We need the foot of a small pan-and-tilt camera mount. Heights are from the host's flat surface.

Four M2 pan head screws on a 30 x 26 mm pattern hold it down; the pattern's middle is 4.4 mm behind the vertical pan axis. On that axis a bought servo horn must stand still, flat face down at 3.0 mm. It is 1.5 mm thick, with a 7 mm hub. Two arms reach 9.4 mm sideways, narrowing from 6.4 to 4.4; two reach 8.5 mm fore and aft, 4 wide. Holes 7.7 and 6.5 out take 1.4 x 4 screws, heads 2.7 x 1.2. A centre screw with a 3.8 mm head comes from below.

The servo turns overhead: its gear tower comes down to 7.5 mm within 9.2 mm of the axis, the rest to 11.6 mm. Stall torque is 0.16 N m. Dry hobby use, 100,000 a year.

The horn has to pass 0.16 N m into the host without loading its tiny screws. It lies between four pads, 1.4 mm high with 0.1 mm of clearance, so the arms' flanks take the torque. Even one long arm alone would push with only 160 / 9.4 = 17 N.

The underside is hollowed by 1.4 mm, which hides the 1.2 mm screw heads from the host. The 1.6 mm of floor left lets a 4 mm screw run right through the horn. A 6 mm opening admits the centre screw.

A round boss, 23 mm across with a 1.2 mm wall, shields the horn and gear tower. Its top at 10.2 mm stays at least 1.4 mm below the turning servo. The corner recesses are 4.4 mm wide and leave 1.8 mm under each M2 head.

At this volume it is injection moulded, in tough PA6. Everything opens along the pan axis, so the mould needs no slides; the boss has 0.6° of draft.

CAD program (OpenSCAD, mm):

```openscad
// Base.

$fn = 96;

DRAFT = 1;
RIB_DRAFT = 0.6;  // wall of the boss
EDGE_R = 0.4;
LEAD_IN = 0.3;
FIT = 0.1;  // a side, round the horn in its pocket
HUB_D = 7;
// long arms, trimmed to fit the boss
CROSS_LONG = 9.4;
CROSS_ROOT_W = 6.4;
CROSS_TIP_W = 4.4;
CROSS_SHORT = 8.5;
CROSS_SHORT_W = 4;
CROSS_SCREW_X = 6.5;
CROSS_SCREW_Y = 7.7;
CLEAR_D = 2.2;
HORN_CLEAR_D = 1.6;
BASE_L = 37;
BASE_W = 33;
BASE_H = 3;
BASE_R = 3;
BASE_OFFSET = 4.4;  // its middle lies behind the pan axis
BASE_DRAFT = 3;
// for the host's four M2 pan head screws, ISO 7045
MOUNT_PITCH = [30, 26];
MOUNT_BORE_D = 4.4;
MOUNT_BORE_H = 1.2;
BOSS_D = 23;
BOSS_WALL = 1.2;
BOSS_TOP = 10.2;
// horn's pocket, and the way to its centre screw
POCKET_H = 1.4;
OPENING_D = 6;
HOLLOW_H = 1.4;  // cored out under the boss, where the horn screws' heads lie
CROSS_SCREWS = [[CROSS_SCREW_X, 0], [0, CROSS_SCREW_Y], [-CROSS_SCREW_X, 0], [0, -CROSS_SCREW_Y]];

bore_r = BOSS_D / 2 - BOSS_WALL;
eps = 0.01;

// How far a drafted face moves over that length.
function lean(length, angle = DRAFT) = length * tan(angle);

// Points of an arc about c, from angle a to angle b.
function arc(c, r, a, b, steps = 16) =
    [for (i = [0:steps]) let (t = a + (b - a) * i / steps) c + r * [cos(t), sin(t)]];

// Outline of the cross horn, grown by margin, its arms longer by overrun.
module cross_outline(margin, overrun = 0) {
    root = CROSS_ROOT_W / 2 + margin;
    end = CROSS_TIP_W / 2 + margin;
    tip = end - overrun * (root - end) / CROSS_LONG;
    reach = CROSS_LONG + overrun;
    short_r = CROSS_SHORT_W / 2 + margin;

    polygon([[root, 0], [tip, reach], [-tip, reach], [-root, 0], [-tip, -reach], [tip, -reach]]);
    hull()
        for (side = [-1, 1])
            translate([side * (CROSS_SHORT + overrun - short_r), 0])
                circle(short_r);
    circle(HUB_D / 2 + margin);
}

// One corner of the plate, drafted, its top edge rounded.
module plate_corner() {
    round_z = BASE_H - EDGE_R;
    round_x = BASE_R - lean(round_z, BASE_DRAFT) - EDGE_R / cos(BASE_DRAFT);
    rotate_extrude()
        polygon(concat(
            [[0, 0], [BASE_R, 0]],
            arc([round_x, round_z], EDGE_R, BASE_DRAFT, 90),
            [[0, BASE_H]]
        ));
}

module plate() {
    translate([BASE_OFFSET, 0, 0])
        hull()
            for (x = [-1, 1], y = [-1, 1])
                translate([x * (BASE_L / 2 - BASE_R), y * (BASE_W / 2 - BASE_R), 0])
                    plate_corner();
}

module pad_outline() {
    intersection() {
        difference() {
            circle(BOSS_D / 2 - BOSS_WALL / 2);
            cross_outline(FIT, overrun = BOSS_D / 4);
        }
        square(BOSS_D);
    }
}

module pad() {
    translate([0, 0, BASE_H - eps])
        hull() {
            linear_extrude(POCKET_H - LEAD_IN + eps)
                pad_outline();
            linear_extrude(POCKET_H + eps)
                offset(delta = -LEAD_IN)
                    pad_outline();
        }
}

module boss_wall() {
    slope = lean(BOSS_TOP - BASE_H, RIB_DRAFT);
    foot_x = BOSS_D / 2 - lean(EDGE_R, RIB_DRAFT) + EDGE_R / cos(RIB_DRAFT);
    rotate_extrude()
        polygon(concat(
            [[bore_r, BASE_H - eps], [foot_x, BASE_H - eps]],
            arc([foot_x, BASE_H + EDGE_R], EDGE_R, 270, 180 + RIB_DRAFT),
            [
                [BOSS_D / 2 - slope, BOSS_TOP],
                [bore_r + slope + LEAD_IN, BOSS_TOP],
                [bore_r + slope - LEAD_IN * sin(RIB_DRAFT), BOSS_TOP - LEAD_IN * cos(RIB_DRAFT)],
                [bore_r, BASE_H]
            ]
        ));
}

difference() {
    union() {
        plate();
        // four pads, between which the cross horn lies
        for (x = [0, 1], y = [0, 1])
            mirror([x, 0, 0])
                mirror([0, y, 0])
                    pad();
        // wall of the boss
        boss_wall();
    }

    translate([0, 0, -eps])
        cylinder(r = bore_r, h = HOLLOW_H + eps);

    translate([0, 0, -eps]) {
        cylinder(d = OPENING_D, h = BASE_H + 2 * eps);
        for (p = CROSS_SCREWS)
            translate(p)
                cylinder(d = HORN_CLEAR_D, h = BASE_H + 2 * eps);
    }

    for (x = [-1, 1], y = [-1, 1])
        translate([BASE_OFFSET + x * MOUNT_PITCH[0] / 2, y * MOUNT_PITCH[1] / 2, 0]) {
            translate([0, 0, -eps])
                cylinder(d = CLEAR_D, h = BASE_H + 2 * eps);
            translate([0, 0, BASE_H - MOUNT_BORE_H])
                cylinder(d = MOUNT_BORE_D, h = MOUNT_BORE_H + eps);
        }
}
```
